To set a bevel cut, the operator tilts the torch of our cutting carriage and reads the angle off a scale. You are designing the ring that carries that scale.

It turns with the torch clamp, a brass piece with a round boss of 22.02 mm, 4.2 mm long from its shoulder. The shoulder is 23.4 mm across. The fixed pivot body faces the end of the boss. It is 27 mm in diameter and has an index line on its rim. The ring must not rub on it.

Range: 45° one way and 35° the other, anticlockwise and clockwise as seen from the pivot body, to be read every 5° from the side of the machine. Zero is set when the ring is fitted, and it must never slip afterward. The flame is less than 100 mm away; soot gets wiped off with a wire brush. 400 a year.

Soot, heat and a wire brush rule out a printed or painted scale. I turn the ring from stainless 303 and engrave it, so the marks last as long as the metal.

It is pressed on: a 22 mm reamed bore on the 22.02 mm boss. The bore must come out no larger than 22.01 mm, which leaves at least 0.01 mm of grip; the usual H7 allows 22.021 mm, and such a ring would be loose. Brass expands slightly more than this steel, so the fit tightens as the torch warms, and no glue or screw has to live near the flame. The ring can be turned to its zero as it goes on.

At 4 mm thick it leaves 0.2 mm to the pivot body. The outside is 30 mm, 1.5 mm proud of the body all round, so the ticks on its rim stand out beside the index.

There are 17 ticks, from −35° to 45°. On this rim 5° is 1.3 mm, enough to tell apart. Those at every 15° are 3.5 mm long and the rest 2 mm, all 0.25 mm deep.

The model, in CadQuery:

```python
"""Bevel collar."""

from math import cos, radians, sin
import cadquery as cq


def polar(radius, angle):
    return radius * cos(radians(angle)), radius * sin(radians(angle))


BEVEL_RANGE = (-35, 45)
COLLAR_D, COLLAR_THICK, CLAMP_BOSS_D = 30, 4, 22
TICK_DEPTH = 0.25
COLLAR_SIDES = (20, -20)  # each half of the scale is engraved from one side
COLLAR_TICKS = [(-a, 3.5 if a % 15 == 0 else 2, COLLAR_SIDES[a > 0]) for a in range(BEVEL_RANGE[0], BEVEL_RANGE[1] + 1, 5)]  # on the rim: angle, length, side


collar = (
    cq.Workplane("XY")
    .circle(COLLAR_D / 2)
    .extrude(COLLAR_THICK)
    .edges("%CIRCLE")
    .chamfer(0.2)
    .faces(">Z")
    .workplane(origin=(0, 0, COLLAR_THICK))
    .cskHole(CLAMP_BOSS_D, CLAMP_BOSS_D + 0.6, 90)
)

for angle, length, side in COLLAR_TICKS:
    plane = cq.Plane(
        origin=(*polar(COLLAR_D / 2 - TICK_DEPTH, angle), COLLAR_THICK),
        xDir=(*polar(1, side), 0),
        normal=(0, 0, 1),
    )
    tick = cq.Workplane(plane).polyline([(0, 0), (1, -1), (1, 1)]).close().extrude(-length)
    collar = collar.cut(tick)

result = collar
```
